A robot gripper's works need a housing that splits on their middle plane, and this is the back half, splashed and wiped daily and needed 1,000 times a year. With y = 0 at the tool flange, negative towards the fingers, and z pointing back from the split: a steel plate up to 92 wide, from y = -6 to -90, has its back at z = 10.2, with M2.5 threads at (±34, -26), (±41.5, -53) and (±41.5, -80); a circuit board 56 x 52, centred at y = -43, has its face at z = 11.7 and needs 5 mm above it. The frame, 62 wide and 20.4 thick, comes in at the top, links 14 thick swing out sideways and down from |x| = 8 below y = -56, and a cable grommet of 7 mm sits on the split at x = -46.9, y = -35.

The half is a shell without structural load, so I mould it in PC-ABS with 2.2 walls and 2° of draft. It is about 104 wide, 97 high and 19 deep. That puts the inside of the roof at 16.8, just 5.1 above the board.

Six bosses come down from the roof to the steel plate. Each has a 1.5 floor for the screw head, so the heads lie deep and the shell is clamped straight to metal.

The openings are all cut from the split edge, so they need no slides in the mould. The slots for the links are 7.6 deep, which leaves 0.6 beside a link. The mouth at the top is 65 wide and 10.5 deep, for the frame. Half a round notch holds the grommet. The outer edges have a 5 mm radius, for hands and for the cloth.

CAD program (build123d, mm):

```python
"""Gripper back."""

import math
from functools import cache
from build123d import *

COVER_WALL = 2.2
EAR_W = 8
COVER_PILOT = (5, 1.5)
COVER_FLOOR = 1.5
BODY_TOP, BODY_WAIST, BODY_SIDE, BODY_BOTTOM = (42, -6.3), (49.5, -45), (51.5, -84), (32.5, -103)
BODY_HALF, BODY_EDGE, BODY_DRAFT = 19, 5, 2
BODY_SLOT = (8, -56, 7.6)  # the links' way out: from x, under y, half width
BODY_MOUTH = (32.5, 10.5)  # half sizes of the frame's way in
BODY_SCREWS = [(side * x, y) for x, y in ((34, -26), (41.5, -53), (41.5, -80)) for side in (1, -1)]
GROMMET = (-35, 7, 46.9, -24)  # y, hole, x, angle
FRAME_GAP, FRAME_T = 14.4, 3


def polar(radius, angle):
    return radius * math.cos(math.radians(angle)), radius * math.sin(math.radians(angle))


def broken(profile):
    """A closed profile of (diameter, z) or (diameter, z, chamfer), with its chamfers drawn out."""
    points = []
    for k, (d, z, *edge) in enumerate(profile):
        for other in (profile[k - 1], profile[(k + 1) % len(profile)]) if edge else ():
            share = edge[0] / math.hypot((other[0] - d) / 2, other[1] - z)
            points.append((d + (other[0] - d) * share, z + (other[1] - z) * share))
        points += [] if edge else [(d, z)]
    return points


def half_section(profile):
    return Face(Wire.make_polygon([(d / 2, 0, z) for d, z in broken(profile)]))


def turned(profile):
    return Solid.revolve(half_section(profile), 360, Axis.Z)


def ring_profile(inside, outside, z0, z1):
    return [(inside, z0), (outside, z0), (outside, z1), (inside, z1)]


def both_sides(points):
    """A symmetric outline from its right half, anticlockwise."""
    return [(-x, y) for x, y in points] + points[::-1]


def barrel(plane, across, z0, z1):
    return plane * turned(ring_profile(0, across, z0, z1))


def screw_boss(foot, pilot=True):
    """A drafted boss that hangs from a moulding's roof down to foot, and its counterbored hole."""
    d, length = COVER_PILOT
    tip = [(0, foot - length), (d - 0.2, foot - length), (d - 0.1, foot)] if pilot else [(0, foot)]
    seat = foot + COVER_FLOOR
    return (turned([*tip, (EAR_W - 0.4, foot), (EAR_W + 0.8, foot + 30), (0, foot + 30)]),
            turned([(0, tip[0][1]), (2.9, tip[0][1]), (3, seat), (5.2, seat), (6.3, seat + 30), (0, seat + 30)]))


@cache
def gripper_skin(wall):
    with BuildPart(mode=Mode.PRIVATE) as skin:
        with BuildSketch() as outline:
            with BuildLine():
                Line((0, BODY_TOP[1]), BODY_TOP)
                ThreePointArc(BODY_TOP, BODY_WAIST, (BODY_SIDE[0] - 0.5, BODY_BOTTOM[1]))
                Line((BODY_SIDE[0] - 0.5, BODY_BOTTOM[1]), (0, BODY_BOTTOM[1]))
                mirror(about=Plane.YZ)
            make_face()
            fillet([corner for corner in outline.vertices().group_by(Axis.Y)[0] if abs(corner.X) > 1], BODY_SIDE[0] - BODY_BOTTOM[0])
            fillet([corner for corner in outline.vertices().group_by(Axis.Y)[-1] if abs(corner.X) > 1], BODY_EDGE + 1)
            if wall:
                offset(amount=-wall)
        extrude(amount=BODY_HALF - wall)
        draft(skin.faces().filter_by(Plane.XY, reverse=True), Plane.XY, BODY_DRAFT)
        fillet(skin.faces().sort_by(Axis.Z)[-1].edges(), BODY_EDGE - wall)
    return skin.solid()


def body_features(side):
    """Bosses inside a half of the gripper's body, and what is cut from it: screw holes, the links' slots, the lead's notch and the frame's mouth."""
    boss, hole = screw_boss(FRAME_GAP / 2 + FRAME_T, pilot=False)
    x, y, half = BODY_SLOT
    slot = Solid.make_loft([Wire.make_polygon([(x + d, y - d, z), (x + d, y - 60, z), (60, y - 60, z), (60, y - d, z)]) for d, z in ((0, 0), (0.4, half))], ruled=True)
    notch = barrel(Plane((side * GROMMET[2], GROMMET[0], 0), (0, 0, -1), polar(1, side * GROMMET[3])), GROMMET[1], -6, 6)
    top = Solid.extrude(Face(Wire.make_polygon([(x, BODY_TOP[1] + 1, z) for x, z in both_sides([(BODY_MOUTH[0], BODY_MOUTH[1]), (BODY_MOUTH[0] + 0.5, 0)])])), (0, -5, 0))
    return [Pos(*at) * boss for at in BODY_SCREWS], [Pos(*at) * hole for at in BODY_SCREWS], [slot, slot.mirror(Plane.YZ), notch, top]


side = -1

bosses, holes, notches = body_features(side)
with BuildPart() as piece:
    add(gripper_skin(0))
    add(gripper_skin(COVER_WALL).cut(*bosses), mode=Mode.SUBTRACT)
    add(holes + notches, mode=Mode.SUBTRACT)

result = piece.part
```
